The hollow arm of a robot has a round service opening at the elbow. A cable conduit leaves through its middle.

- Opening: 160 mm across, in a flat machined ring about 198 mm outside.
- Six M6 threads on a 178 mm circle, 12 mm deep, the first 30° from a line through the centre.
- A split rubber grommet grips the conduit. It needs a 44 mm hole, and its barb springs out behind a 3 mm wall.
- The harness is one piece and already laid when the opening is closed. Its far end is a bundle of eight plugs, each 27 mm across.
- The conduit twists and tugs as the elbow moves. Dust and splashes must stay out; sealant may be used on the faces.
- 1,500 robots are built a year.

The 27 mm plugs pass a 44 mm hole only one at a time, so a one-piece disc would have to be threaded over all eight before the harness is laid. Here the harness is already laid when the opening is closed, so the cover is split through its centre. Both halves are the same piece: a half disc with half the conduit hole and three screw holes at 30°, 90° and 150°. Turning one by 180° completes the circle, and a single program cuts all 3,000 a year.

The sheet is 3 mm S235, the thickness that the grommet's barb grips. Steel keeps the edge of the hole firm as the conduit tugs.

The disc is 194 mm across. It covers 17 mm of the ring all round and leaves 8 mm from each screw's centre to the edge. Each half stops 0.1 mm short of the middle, so paint does not hold them apart, and sealant fills the joint.

CAD program (CadQuery, mm):

```python
"""Elbow cover."""

import cadquery as cq

LINK_LENGTH = 850
CLEARANCE = {3: 3.4, 4: 4.5, 5: 5.5, 6: 6.6, 8: 9, 10: 11, 12: 13.5, 16: 17.5}  # ISO 273
LINK_PORTS = {"A2": (0, -324, 194), "A3": (LINK_LENGTH, -300, 160)}  # x, y and diameter of the covered openings
COVER_T, COVER_RIM = 3, 17
CONDUIT_SEAT = 44


def cover_screws(axis):
    return 6, 6, LINK_PORTS[axis][2] + COVER_RIM + 1


axis = "A3"

count, thread, d = cover_screws(axis)
radius = LINK_PORTS[axis][2] / 2 + COVER_RIM

cover = (
    cq.Workplane("XY")
    .circle(radius)
    .circle(CONDUIT_SEAT / 2)
    .polarArray(d / 2, 180 / count, 360, count)
    .circle(CLEARANCE[thread] / 2)
    .extrude(COVER_T)
)
half = (
    cq.Workplane("XY", origin=(0, 0.1, -1))
    .box(2 * radius + 10, radius + 10, COVER_T + 2, centered=(True, False, False))
)

result = cover.intersect(half)
```
